The four posts of a robot's shelf rack need joining across at the top, front and rear. The posts are 20 mm square stainless tubes with 1.5 mm walls, 410 mm apart between centres, and end 1,348 mm above the floor. The piece goes between them with its top level with theirs.

People steady or push the robot by the rack; count on 200 N at the middle, in any direction across it. A small bracket for a push-button box is welded on top of the front one. Staff wipe everything with disinfectant each day, and the finished rack goes through an acid bath. Two per rack, 400 a year.

I use the posts' own section, 20 x 20 x 1.5 mm tube in stainless 304. The faces then run flush, without ledges to wipe round, and equal walls weld evenly.

Sawn square to 390 mm, it fits between the posts' facing sides. Treated as a simple beam, 200 N at the middle gives 200 x 390 / 4 = 19.5 N m. The tube's section modulus is about 610 mm³, so the stress is 32 MPa against a proof stress of about 210. Welded ends lower it further.

Both ends are closed by the posts once welded, and hot air trapped inside would blow through the last of the seam. Two 8 mm holes in the lower wall, centred 10 mm from either end, let it out. Facing down, they also stay out of the way of the cloth.

The acid bath sets their number and size. The tube holds about 0.11 litres, and one 3 mm hole would do for welding, but no air could get in by it to let the liquid out. Trapped acid would attack the seams and could drip on someone later. The rack must hang with the same end of the rail lower each time it goes into the acid or a rinse and comes out. On the way in, air leaves by the upper hole, so the rinse gets to where the acid has been. On the way out, air enters there while the liquid leaves by the lower. With welded ends the moment there is at most 200 x 390 / 8 = 9.75 N m, which on the 440 mm³ left at such a hole gives 22 MPa.

CAD program (FreeCAD, mm):

```python
"""Cross rail, along x. The origin is the middle of the tube, 10 mm below the posts' tops; z is up."""

import FreeCAD as App
import Part
from FreeCAD import Vector

FIX_X = 205
RACK_TUBE = 20
RACK_WALL = 1.5
VENT_D, VENT_IN = 8, 10  # diameter, and distance from either end; they also drain the acid bath, with the rack hung at a tilt
INSIDE_X = FIX_X - RACK_TUBE / 2


def rounded_bar(size, radius, half):
    bar = Part.makeBox(2 * half, size, size, Vector(-half, -size / 2, -size / 2))
    return bar.makeFillet(radius, [e for e in bar.Edges if e.BoundBox.XLength > half])


def box_tube(size, wall, half):
    outside = rounded_bar(size, wall + 0.5, half)
    return outside.cut(rounded_bar(size - 2 * wall, 0.5, half))


half = INSIDE_X

rail = box_tube(RACK_TUBE, RACK_WALL, half)
for x in (VENT_IN - half, half - VENT_IN):
    rail = rail.cut(Part.makeCylinder(VENT_D / 2, RACK_TUBE, Vector(x, 0, -RACK_TUBE)))

result = rail
Part.show(result)
```
